We need a piece that ties a satellite's side wall to its floor, and the same piece for the roof. Take the datum on the floor, midway along the wall's inner face.

- **Wall:** M4 screws come through it at −110, 0 and +110 mm along the wall, 17 mm above the floor. They reach 8.5 mm past its face.
- **Floor or roof:** M4 screws come through at ±65 and ±130 mm, 7 mm in from the wall, and reach up to 8.5 mm past its face.
- **One of the four places only:** two M3 wall screws at −35 (19 mm up) and −48 (13 mm up), reaching 7.5 mm.
- **Room:** 320 mm between the corner posts; on the floor, a wheel's bracket comes within 18.6 mm of the wall and a radio box within 21 mm. In the roof, a tool goes down through an M6 hole centred 17 mm from the wall.
- **Load:** wall, wing and fittings weigh 6 kg. At 20 g, half of that is 0.6 kN, in any direction.

Mass matters. We need 20 a year.

This is a bar with two rows of threads, so I saw it from 6061-T6 flat bar, mill its top and drill it in a jig. Left 25 mm high all along, it would be too heavy where mass matters: 111 cm³ is 0.30 kg, or 1.2 kg in four.

So its top is milled down from 25 to 14 mm between the wall threads: from +8 to +102 mm, from −56 to −102 mm, and from ±118 mm to the ends. That takes off 0.09 kg each and leaves 0.82 kg in four. The drill for the floor threads still ends 3 mm below the low top. Even with all 600 N on the middle thread, between floor screws 130 mm apart, the 14 × 14 mm that stays sees 600 × 130 / 4 / 457 = 43 MPa, and 6061-T6 yields at about 240.

It is 318 mm long, which leaves 1 mm to each post. The 14 mm width puts the floor screws, 7 mm from the wall, on its centreline. The tool's hole in the roof starts at 14 mm too, so the bar may not grow wider. At the wall threads it stays 25 mm high, which leaves 6 mm of metal above the M4 ones.

The wall threads run right through the 14 mm. The floor threads are blind, 9.4 mm deep with the drill going to about 11, so they end below the cross holes, the lowest of which starts at 11.5.

An outward pull of 600 N, 17 mm up, tips the bar about its outer edge: 600 × 17 / 7 = 1.5 kN, or 0.36 kN in each of four M4 screws.

All four pieces carry the two M3 threads. One part number costs less than two, and the spare holes only keep 0.02 kg more metal in each of the other three.

CAD program (CadQuery, mm):

```python
"""Cleat, as it lies on the floor. The origin is under the bar's middle, 7 mm in from the wall's inner face; x points to the wall, z up."""

import cadquery as cq

SIDES = (1, -1)  # right, left
PITCH = {3: 0.5, 4: 0.7, 5: 0.8, 6: 1, 8: 1.25, 10: 1.5}
BASE_T = 16
POST_T = 14
CLEAT_H, CLEAT_L, CLEAT_ROW = 25, 318, 17
CLEAT_LOW, CLEAT_LANDS = 14, [(-118, -102), (-56, 8), (102, 118)]  # height between the wall threads, and where along y the full height stays
SIDE_SCREW_Y = (-110, 0, 110)

SIDE_SPOTS = [(y, CLEAT_ROW) for y in SIDE_SCREW_Y]
BONDING_SPOTS = [(y, z - BASE_T) for y, z in ((-35, 35), (-48, 29))]
BASE_SPOTS = [(0, t * y) for t in SIDES for y in (65, 130)]
BASE_THREAD = 16 - 8 + 2 * PITCH[4]  # blind and two pitches past the tips


def make_cleat():
    cleat = cq.Workplane("XY").box(POST_T, CLEAT_L, CLEAT_LOW, centered=(True, True, False))
    for start, end in CLEAT_LANDS:
        land = cq.Workplane("XY").box(POST_T, end - start, CLEAT_H, centered=(True, True, False))
        cleat = cleat.union(land.translate((0, (start + end) / 2, 0)))

    # The base screws' threads, with their core holes
    cleat = (
        cleat.faces("<Z").workplane(origin=(0, 0, 0))
        .pushPoints(BASE_SPOTS).hole(4, BASE_THREAD)
        .pushPoints(BASE_SPOTS).hole(4 - PITCH[4], BASE_THREAD + 2.5 * PITCH[4])
    )

    # The wall's threads, through the bar
    wall = cq.Workplane("YZ", origin=(POST_T / 2, 0, 0))
    return (
        cleat.copyWorkplane(wall)
        .pushPoints(SIDE_SPOTS).hole(4)
        .pushPoints(BONDING_SPOTS).hole(3)
    )


result = make_cleat()
```
